- Translucent nose of a drone's shell; spreads the light of a green lamp and continues the shell's outline. 20 a year.
- Datum: the shell's rim plane, z = 0; x forward from the craft's centre.
- It fills a gap 52 mm wide in the shell. The outer skin's centreline there runs through (x, z) = (515, 0), (506.5, 11), (495.5, 17), (481, 22), (456, 28). The rim passes (489, ±36).
- Behind lies the shell's top opening, its edge running from (456, 0) to (438, ±24).
- It stands on a flat pan whose top is at z = 1.
- Lamp on the pan: 12 x 36 x 5 mm, centred at x = 482. Its lead leaves to the rear.
- Outdoors, no load but air and handling.

The outside has to follow a doubly curved skin, and only 20 are needed a year. The lens is therefore printed in translucent resin, standing on its flat sole.

It is 51.4 mm wide, which leaves 0.3 mm to the shell on each side. It is hollow and open below, so that light spreads before it meets the wall. The wall is at least 4 mm thick along the centreline and 3.7 mm at the sides.

The lamp stands free inside the hollow. An opening 38 mm wide and 7 mm high runs out through the rear wall, which lets the lens be lowered over a lamp already in place with its lead attached. The flat sole is bonded to the pan, so no screw shows in the lit area.

The model, in build123d:

```python
"""Nose lens."""

import functools
import math
from build123d import *

SHELL_T = 1.3
PAN_T = 1
SHELL = [  # from nose to tail: rim x, y; edge of the opening x, y, z; lift of the skirt; height of the shoulder
    (515, 0, 456, 0, 28, 14, 22), (489, 36, 438, 24, 29, 14, 23), (405, 85, 378, 50, 31, 14, 25), (285, 128, 278, 75, 33, 14, 27),
    (95, 170, 95, 93, 36, 14, 28), (-90, 198, -75, 96, 40, 14, 30), (-245, 213, -185, 90, 52, 16, 36), (-326, 190, -280, 72, 70, 22, 55),
    (-384, 104, -340, 39, 84, 30, 70), (-402, 0, -358, 0, 88, 32, 72)]
NOSE_W, NOSE_PLAY, LENS_WALL = 52, 0.3, 4
NOSE_LAMP_X = 482
CUT = Mode.SUBTRACT


def side_curve(half, side=1):
    """A smooth line through points of the left side, from nose to tail."""
    points = [Vector(x, side * y, z) for x, y, z in half]
    return Edge.make_spline(points, [Vector(0, points[1].Y, 0), Vector(0, -points[-2].Y, 0)], parameters=list(range(len(points))), scale=False)


def closed_curve(half):
    return Wire([side_curve(half), side_curve(half, -1)])


def flank(row, t):
    """The shell's section from the rim (t = 0) to the edge of the opening (t = 1)."""
    rim, edge = Vector(row[0], row[1], 0), Vector(row[2], row[3], 0)
    guide = (rim, rim + (edge - rim) * 0.05 + Vector(0, 0, row[5]), rim + (edge - rim) * 0.5 + Vector(0, 0, row[6]), edge + Vector(0, 0, row[4]))
    return sum((point * (math.comb(3, k) * t ** k * (1 - t) ** (3 - k)) for k, point in enumerate(guide)), Vector())


@functools.cache
def shell_bodies():
    """The shell's outer body and the room in it. Their crown lies within the opening, and is trimmed off."""
    crown = [Vector(0.9 * row[2] + 5, 0.3 * row[3], 68 - 0.07 * (0.9 * row[2] + 5)) for row in SHELL]
    rings = [[flank(row, t) for row in SHELL] for t in (0, 0.15, 0.3, 0.5, 0.7, 0.87, 1.04)] + [crown]
    outer = Solid.make_loft([closed_curve(ring) for ring in rings])
    skin = outer.faces().sort_by(Axis.Y)[-1]
    rings = [[Vector(side_curve(ring).geom_adaptor().Value(k / 2)) for k in range(2 * len(ring) - 1)] for ring in rings]
    inner = [[p - skin.normal_at(p) * SHELL_T for p in ring] for ring in rings[:-1]] + [[p - Vector(0, 0, SHELL_T) for p in rings[-1]]]
    inner[0] = [Vector(p.X, p.Y, -0.5) for p in inner[0]]
    inner = [[Vector(p.X, p.Y if 0 < k < len(ring) - 1 else 0, p.Z) for k, p in enumerate(ring)] for ring in inner]
    return outer, Solid.make_loft([closed_curve(ring) for ring in inner])


def shell_opening():
    return Face(closed_curve([(row[2], row[3], -1) for row in SHELL]))


NOSE_LAMP = (12, 36, 5)

with BuildPart() as part:
    add(shell_bodies()[0])
    with Locations((SHELL[1][2] + 2, 0, PAN_T)):
        Box(200, NOSE_W - 2 * NOSE_PLAY, 100, align=(Align.MIN, Align.CENTER, Align.MIN), mode=Mode.INTERSECT)
    extrude(shell_opening(), 150, dir=(0, 0, 1), mode=CUT)
    with Locations((NOSE_LAMP_X + NOSE_LAMP[0] / 2 + 1, 0, PAN_T)):
        Box(100, NOSE_LAMP[1] + 2, NOSE_LAMP[2] + 2, align=(Align.MAX, Align.CENTER, Align.MIN), mode=CUT)
    with BuildPart(mode=CUT):
        add(Pos(-LENS_WALL, 0, -LENS_WALL) * shell_bodies()[0])
        with Locations((SHELL[0][2] + LENS_WALL, 0, 0)):
            Box(100, NOSE_W - 2 * LENS_WALL, 100, align=(Align.MIN, Align.CENTER, Align.MIN), mode=Mode.INTERSECT)

result = part.part
```
